A refrigerator's condenser hangs on its back, made from two tubes joined end to end. You design the lower one. Widths are from the cabinet's middle, seen from the front; heights are from the floor.

All level runs lie in one plane, 34 mm behind the rear wall. Your inlet meets a coupling for 4.76 mm tube, 200 mm left and 1,140 mm up. Your outlet enters the drier, 222 mm right and 150 mm up. Its 7 mm deep socket opens to the rear, 7 mm ahead of the rear wall's plane.

Upright wires, 2 mm thick, will be welded across the runs. They cover 186 mm each side of the middle and end 530 mm up. A riser pipe of 4.76 mm stands in your plane, 252 mm to the left. Isobutane condenses inside at about 8 bar, and the liquid must reach the drier. Tube comes in 6 m lengths; no joints within the part, please. 1,000 a year.

The 6 m stock length settles the pitch. Eleven level runs at 60 mm take the tube from 1,140 down to 540 mm, just above the wires' ends. With the drop to the drier, the developed length is about 5.98 m, so one length makes one part. A 50 mm pitch would need two more runs, nearly a metre of extra tube.

Every run lies below the one before, so the liquid always drains toward the drier.

The turns have a 30 mm radius, half the pitch, which makes each a plain half circle. They reach 240 mm from the middle, outside the wires, and leave 7 mm to the riser. The same radius serves the last bend, forward into the drier's socket.

Mild steel welds directly to the steel wires, which copper wouldn't. With a 0.7 mm wall, 8 bar causes only about 2 MPa. The condenser is painted after welding.

The model, in FreeCAD:

```python
"""Lower condenser tube.

x = 0 is the cabinet's middle, z = 0 the floor and y = 0 the cabinet's front face; the rear wall is at y = 527.
"""

import FreeCAD as App
import Part
from FreeCAD import Vector
from math import sqrt

X_LINES = 222
SOCKET = 7
STEEL = (4.76, 0.7)
Y_CONDENSER = 561
LOOPS, LOOP_PITCH, X_LOOP, Z_CONDENSER = 19, 60, 240, 1620
Y_STUB = 520
DRIER = Vector(X_LINES, Y_STUB, 150)
FIRST_LOOP = 8
COUPLING = Vector(40 - X_LOOP, Y_CONDENSER, Z_CONDENSER - FIRST_LOOP * LOOP_PITCH)  # the condenser is two lengths of 6 m
RADIUS = LOOP_PITCH / 2

# Straight runs joined by half turns
path = []
last = COUPLING
for i in range(FIRST_LOOP, LOOPS - 1):
    side = (-1) ** i
    z = Z_CONDENSER - i * LOOP_PITCH
    start = Vector(side * (X_LOOP - RADIUS), Y_CONDENSER, z)
    middle = Vector(side * X_LOOP, Y_CONDENSER, z - RADIUS)
    end = Vector(start.x, Y_CONDENSER, z - LOOP_PITCH)
    path.append(Part.LineSegment(last, start).toShape())
    path.append(Part.Arc(start, middle, end).toShape())
    last = end

# Down to the drier, then into its stub
x, y, z = Vector(1, 0, 0), Vector(0, 1, 0), Vector(0, 0, 1)
for corner, u, v in [
    (Vector(DRIER.x, Y_CONDENSER, last.z), x, -z),
    (Vector(DRIER.x, Y_CONDENSER, DRIER.z), -z, -y),
]:
    start = corner - u * RADIUS
    end = corner + v * RADIUS
    middle = start + v * RADIUS + (u - v) * (RADIUS / sqrt(2))
    path.append(Part.LineSegment(last, start).toShape())
    path.append(Part.Arc(start, middle, end).toShape())
    last = end
path.append(Part.LineSegment(last, DRIER - Vector(0, SOCKET, 0)).toShape())
spine = Part.Wire(path)

d, wall = STEEL
outside = Part.Wire([Part.makeCircle(d / 2, COUPLING, x)])
bore = Part.Wire([Part.makeCircle(d / 2 - wall, COUPLING, x)])
result = spine.makePipeShell([outside], True, False).cut(spine.makePipeShell([bore], True, False))
Part.show(result)
```
